This is the last turning part of a robot's wrist, to which the tool is bolted. Depths run inward from the tool face.

- Tool adapter, of phenolic laminate: 80 mm recess, 4 mm deep, six M5 screws on a 70 mm circle, one 3 mm dowel on the same circle, 16° clockwise from a screw as one looks at the tool face.
- Lip seals: 85 mm bore at 7 to 12 mm; 60 mm bore at 54 to 58 mm.
- Crossed roller bearing 80 × 96 × 8, at 17 to 25 mm; its inner ring must be clamped.
- Bevel ring: 60 mm bore from 26.5 to 44.5 mm, six M4 threads on a 69 mm circle. Its rim presses on the bearing through a 0.5 mm shim. It must run true.
- A fixed cable tube, 52.3 mm across, passes through the middle without touching.
- Load: 12 kg, 26 N m of tilt, 45 N m of peak torque.
- 1,500 a year.

The cable tube needs a 57 mm bore for 2.3 mm of air, and the rear seal allows only 60 mm outside. That leaves a 1.5 mm wall at the back, so I choose quenched and tempered 42CrMo4 tube, turned to shape and not hardened afterwards. Journal, gear seat and both seal tracks are ground.

The bearing slides on from behind against an 85 mm collar, which is also the front seal's track. Six M4 screws, sunk in the tool face, pull the bevel ring against shim and bearing. The 80 mm journal ends 26 mm from the tool face, 0.5 mm clear of the bevel ring, so the pull goes through the inner ring. The gear's seat is 60.02 mm, slightly tight. The track behind it is 59.96 mm, so the ring passes freely.

The face has a 79.96 mm pilot, 5 mm high. Six M5 threads lie between the M4 heads. 6 kN each would press on the adapter's laminate with 182 MPa under the heads, and it would creep, so they are tightened to only 2.5 kN, or 76 MPa. At a friction of 0.12 they then hold 63 N m, still above 45. The finish is black oxide.

The part in build123d (millimetres):

```python
"""Tool flange, turned about Z. The tool face lies at z = 75 and looks along +Z, so a depth from it is 75 - z."""

import math
from typing import NamedTuple
from build123d import *

def front(x, y=0, z=0):
    return Plane((x, y, z), (0, 1, 0), (1, 0, 0))


def polar(radius, angle, about=(0, 0)):
    return about[0] + radius * math.cos(math.radians(angle)), about[1] + radius * math.sin(math.radians(angle))


def circle_of(count, diameter, about=(0, 0), start=0):
    return [polar(diameter / 2, start + 360 * k / count, about) for k in range(count)]


class Bolts(NamedTuple):
    """Screws of one size. Each place lies where the thread begins, z toward the head; grip is what the screw clamps."""
    places: list
    m: int
    length: int
    grip: float
    head: str = "Screw"

    def seen_from(self, place):
        return self._replace(places=[Location(place).inverse() * p for p in self.places])

    @property
    def depth(self):
        return math.ceil(self.length - self.grip + 1.5 * PITCH[self.m])


def bolts(side, level, spots, m, length, grip, head="Screw"):
    return Bolts([side(level, *spot).location for spot in spots], m, length, grip, head)


FLANGE_X = 75
PASSAGE = 57
PLAY = 0.04  # off the diameter of each pilot
LEAD = 0.5
SHIM = 0.5  # nominal; each shim is picked at assembly, in steps of 0.02
NIP = 0.5  # left under a bearing's retainer, so that its spigot presses on the ring
PRESS = 0.02  # on the diameter of a ground shaft in its gear
PITCH = {3: 0.5, 4: 0.7, 5: 0.8, 6: 1, 8: 1.25, 10: 1.5}
CLEARANCE = {3: 3.4, 4: 4.5, 5: 5.5, 6: 6.6, 8: 9, 10: 11}
HEADS = {"Screw": {3: (5.5, 3), 4: (7, 4), 5: (8.5, 5), 6: (10, 6), 8: (13, 8), 10: (16, 10)},  # ISO 4762
         "Button screw": {3: (5.7, 1.65), 4: (7.6, 2.2), 5: (9.5, 2.75), 6: (10.5, 3.3), 8: (14, 4.4)}}  # ISO 7380
J6_BEARING = (80, 96, 8)
FLANGE_SEAL = (85, 95, 5)
SLEEVE_SEAL = (60, 65, 4)
TILT_BACK = 14
TILT_WALL = 7
TILT_FACE = 60
RETAINER_SPIGOT = 2  # of the plate that holds the bearing's outer ring
SLEEVE_SEAL_X, J6_SEAT_X = TILT_BACK + TILT_WALL - SLEEVE_SEAL[2], TILT_FACE - RETAINER_SPIGOT - J6_BEARING[2]
BEVEL_BACK = J6_SEAT_X - SHIM - 2 * NIP
BEVEL_BOLTS = bolts(front, BEVEL_BACK, circle_of(6, 69), 4, 25, 18)
FLANGE_BOLTS = bolts(front, FLANGE_X, circle_of(6, 70, start=30), 5, 12, 5)
FLANGE_DOWEL = bolts(front, FLANGE_X, [polar(35, 254)], 3, 10, 5, "Dowel")
UP, DOWN = (Align.CENTER, Align.CENTER, Align.MIN), (Align.CENTER, Align.CENTER, Align.MAX)


def broken(profile, lead=LEAD):
    """A lathe profile of (diameter, z), anticlockwise, with its square outer corners chamfered."""
    points, out = [Vector(d / 2, z) for d, z in profile], []
    for k, here in enumerate(points):
        a, b = here - points[k - 1], points[(k + 1) % len(points)] - here
        sharp = lead and here.X and a.cross(b).Z > 0 and abs(a.dot(b)) < 1e-6 and min(a.length, b.length) > 2 * lead
        out += [here - a.normalized() * lead, here + b.normalized() * lead] if sharp else [here]
    return [(2 * p.X, p.Y) for p in out]


def turn(profile, side=Plane.XY, lead=LEAD, mode=Mode.ADD):
    """Revolves a profile of (diameter, z) about the normal of a side."""
    outline = Wire.make_polygon([side.from_local_coords((d / 2, 0, z)) for d, z in broken(profile, lead)])
    revolve(Face(outline), Axis(side.origin, side.z_dir), mode=mode)


def tap(*patterns, through=0):
    """Threads at their major diameter; the drill goes two pitches deeper."""
    for b in patterns:
        with Locations(*b.places):
            Cylinder(b.m / 2, through or b.depth, align=DOWN, mode=Mode.SUBTRACT)
            if not through:
                Cylinder((b.m - PITCH[b.m]) / 2, b.depth + 2 * PITCH[b.m], align=DOWN, mode=Mode.SUBTRACT)


def ream(*patterns):
    for b in patterns:
        with Locations(*[p * Pos(0, 0, b.grip - b.length / 2) for p in b.places]):
            Cylinder(b.m / 2, b.length + 2, mode=Mode.SUBTRACT)


def counterbore(b):
    return math.ceil(2 * HEADS[b.head][b.m][0]) / 2 + 0.5


def clear(*patterns, sink=0):
    """Clearance holes, counterbored from the head's seat upward by sink."""
    for b in patterns:
        with Locations(*[p * Pos(0, 0, b.grip / 2) for p in b.places]):
            Cylinder(CLEARANCE[b.m] / 2, b.grip + 1, mode=Mode.SUBTRACT)
        if sink:
            with Locations(*[p * Pos(0, 0, b.grip) for p in b.places]):
                Cylinder(counterbore(b) / 2, sink, align=UP, mode=Mode.SUBTRACT)


TIGHT = 0.01  # on the diameter of a bearing's journal
FLANGE_SHOULDER, FLANGE_COLLAR_X, FLANGE_PILOT = J6_SEAT_X + J6_BEARING[2], 70, 80
TOOL_FLANGE = [(PASSAGE, SLEEVE_SEAL_X), (SLEEVE_SEAL[0] - PLAY, SLEEVE_SEAL_X), (SLEEVE_SEAL[0] - PLAY, 29.5), (SLEEVE_SEAL[0] + PRESS, 30), (SLEEVE_SEAL[0] + PRESS, BEVEL_BACK + NIP),
               (J6_BEARING[0] + TIGHT, BEVEL_BACK + NIP), (J6_BEARING[0] + TIGHT, FLANGE_SHOULDER), (FLANGE_SEAL[0], FLANGE_SHOULDER), (FLANGE_SEAL[0], FLANGE_COLLAR_X),
               (FLANGE_PILOT - PLAY, FLANGE_COLLAR_X), (FLANGE_PILOT - PLAY, FLANGE_X), (PASSAGE, FLANGE_X)]

with BuildPart() as piece:
    turn(TOOL_FLANGE)
    clear(BEVEL_BOLTS.seen_from(front(0)), sink=9)
    tap(FLANGE_BOLTS.seen_from(front(0)))
    ream(FLANGE_DOWEL.seen_from(front(0)))

result = piece.part
```
